A rubber oil bladder is pushed over a 38 mm steel spigot on the body of a hand tool, and this part must keep its mouth tight there while the bladder fills and collapses at close to air pressure. Taking the shoulder at the spigot's root as datum, the mouth starts there, has a 2.5 mm wall and stays cylindrical for 9.5 mm, and a bead inside it sits in a groove 4 mm from the shoulder; the part is pushed on from the bladder's end, and a cup with a 48.4 mm bore later passes over it. It sits in a damp handle, touched by oil, and 4,000 are wanted each year.

A plain closed ring is enough, because the end of the bladder is free to pass through it. On the spigot the rubber measures 38 + 2 × 2.5 = 43 mm. A 42 mm bore squeezes it by 0.5 mm all round, a fifth of its wall, without a screw or clip that could catch the cup.

The ring is 8 mm long, so it lies centred over the bead and presses it into its groove. It ends before the mouth's cylindrical part does. At 45 mm outside it leaves 1.7 mm to the cup.

The leading edge opens to 43.4 mm over 1.5 mm; a square edge would scrape the rubber back. The load is small, so mild steel S235 will do, parted from tube and zinc plated against the damp.

The part in CadQuery (millimetres):

```python
"""Bladder ring."""

import cadquery as cq

RING_D, RING_BORE, RING_L = 45, 42, 8

ring = (
    cq.Workplane("XZ")
    .polyline([
        ((RING_BORE + 1.4) / 2, 0),
        (RING_D / 2, 0),
        (RING_D / 2, RING_L),
        (RING_BORE / 2, RING_L),
        (RING_BORE / 2, 1.5),
    ])
    .close()
    .revolve(360, (0, 0, 0), (0, 1, 0))
)

result = ring
```
